Hot oil, up to 225 °C, runs into a machine and out again through two steel bulkhead fittings in a painted aluminium panel, 1.5 mm thick. The panel must not take the heat, so fitting and panel may not touch anywhere.

Each fitting has an M12 thread through a 16 mm hole in the panel. Its 17 mm hexagon pulls from outside, and a 17 mm nut from inside. The two fittings are 35 mm apart.

Design one part that serves on both sides of the panel, so that each fitting uses a pair. It must keep the thread central in the hole and carry the nut's clamping force. Four go into each machine, which makes 120 a year.

The part is a heat barrier that also gets clamped. PEEK conducts little heat and may run at 225 °C, so I turn the bush from PEEK rod in one chucking.

The flange is 24 mm across, wider than the 19.6 mm corners of hexagon and nut, and 4 mm thick. Through its ring outside the hole, about 250 mm², some 0.25 x 0.00025 / 0.004 x 200 = 3 W reach the panel from each bush, so about 12 W from all four.

A 15.7 mm spigot centres it in the 16 mm hole. The spigot is only 0.7 mm high: two of them meet inside a 1.5 mm panel and must not touch, or the flanges would not clamp. The 12.2 mm bore passes the M12 thread.

PEEK softens above about 143 °C and will settle under the nut, so the nut should be tightened again after the first hot run.

CAD program (CadQuery, mm):

```python
"""Oil bush."""

import cadquery as cq

OIL_THREAD, OIL_HOLE, OIL_BUSH_D, OIL_BUSH_T, OIL_BUSH_SPIGOT = 12, 16, 24, 4, 0.7  # two bushes keep each bulkhead's heat off the panel

result = (
    cq.Workplane("XY")
    .circle(OIL_BUSH_D / 2)
    .extrude(OIL_BUSH_T)
    .faces("<Z")
    .workplane()
    .circle((OIL_HOLE - 0.3) / 2)
    .extrude(OIL_BUSH_SPIGOT)
    .faces("<Z")
    .workplane()
    .hole(OIL_THREAD + 0.2)
)
```
